A solenoid valve shuts off the backing pump of a vacuum station. Its front pole closes the valve body and carries the magnet's flux from the coil's steel can to the plunger. Distances are from the body's end face.

- Body: bore 58 mm, O-ring 55×2 mm, four M4 threads on a 69 mm circle.
- A stainless guide tube, 40 mm outside, starts 8 mm inside the body and runs out through the pole. Their joint must be vacuum-tight. A 36.7 mm plunger slides in the tube.
- The return spring, 41 mm inside and 47 mm outside, bears on the pole 8 mm inside the body.
- The coil's bobbin, 88 mm across, rests flat on the pole 10 mm outside the face.
- The can, bore 104 mm, surrounds the pole from the face outward.
- Vacuum inside, air outside: 0.101 MPa × 2,640 mm² = 267 N inward.
- 120 a year.

Flux and vacuum decide the material. Stainless 430 is magnetic, needs no plating on its vacuum side and can be welded to the guide tube, which makes the tight joint. The pole is turned, and its screw holes are drilled afterwards.

A 10 mm flange, 103.9 mm across, fits the can with 0.05 mm all round, so the flux crosses almost no air there. An 8 mm spigot enters the body, carries the O-ring and gives the spring its seat. The ring's groove squeezes the cord from 2 to 1.5 mm.

Flange and spigot together surround the tube over 18 mm. That gives the flux π × 40 × 18 = 2,260 mm² to cross into the plunger, about twice the plunger's own section of at most 1,060 mm², so it doesn't crowd at the tube.

The four screws lie under the bobbin. Their seats are 4.5 mm deep, which sinks the 4 mm heads and leaves the face flat. Air pressure pushes the pole onto the body, so the screws hold it mainly against the return spring.

CAD program (FreeCAD, mm):

```python
"""Front pole."""

import math

import FreeCAD as App
import Part
from FreeCAD import Vector


def polar(radius, angle):
    return radius * math.cos(math.radians(angle)), radius * math.sin(math.radians(angle))


def circle(diameter, count, start=0):
    return [polar(diameter / 2, start + 360 * k / count) for k in range(count)]


CLEAR = {3: 3.4, 4: 4.5, 5: 5.5, 6: 6.6, 8: 9, 10: 11, 12: 13.5}
SINK = {3: 6.5, 4: 8, 5: 10, 6: 11, 8: 14, 10: 18}
RUN = 0.05
SLIP = 0.1
GROOVE_WIDTH = 1.35
CAN_BORE = 104
ISOLATOR_ROOM = 58
POLE_T, POLE_SPIGOT = 10, 8
POLE_RING_BORE, POLE_RING_CORD = 55, 2
POLE_HOLES, POLE_SCREW_SIZE, POLE_SEAT = circle(69, 4, 45), 4, 5.5
GUIDE_TUBE_OUTSIDE = 40


def disc(d, z0, z1, x=0, y=0):
    return Part.makeCylinder(d / 2, z1 - z0, Vector(x, y, z0))


def counterbore(size, face, seat, through, x, y):
    return [disc(SINK[size], seat, face, x, y), disc(CLEAR[size], through, seat, x, y)]


def groove_width(cord):
    return round(GROOVE_WIDTH * cord, 1)


def rim_groove(bore, cord, z):
    z0, z1 = z - groove_width(cord) / 2, z + groove_width(cord) / 2
    return disc(bore + 2 * cord, z0, z1).cut(disc(bore, z0, z1))


piece = disc(CAN_BORE - SLIP, 0, POLE_T)
piece = piece.fuse(disc(ISOLATOR_ROOM - SLIP, -POLE_SPIGOT, 0))
piece = piece.cut(disc(GUIDE_TUBE_OUTSIDE + RUN, -POLE_SPIGOT, POLE_T))
piece = piece.cut(rim_groove(POLE_RING_BORE, POLE_RING_CORD, -POLE_SPIGOT / 2))
for x, y in POLE_HOLES:
    for cutter in counterbore(POLE_SCREW_SIZE, POLE_T, POLE_SEAT, 0, x, y):
        piece = piece.cut(cutter)

result = piece.removeSplitter()
Part.show(result)
```
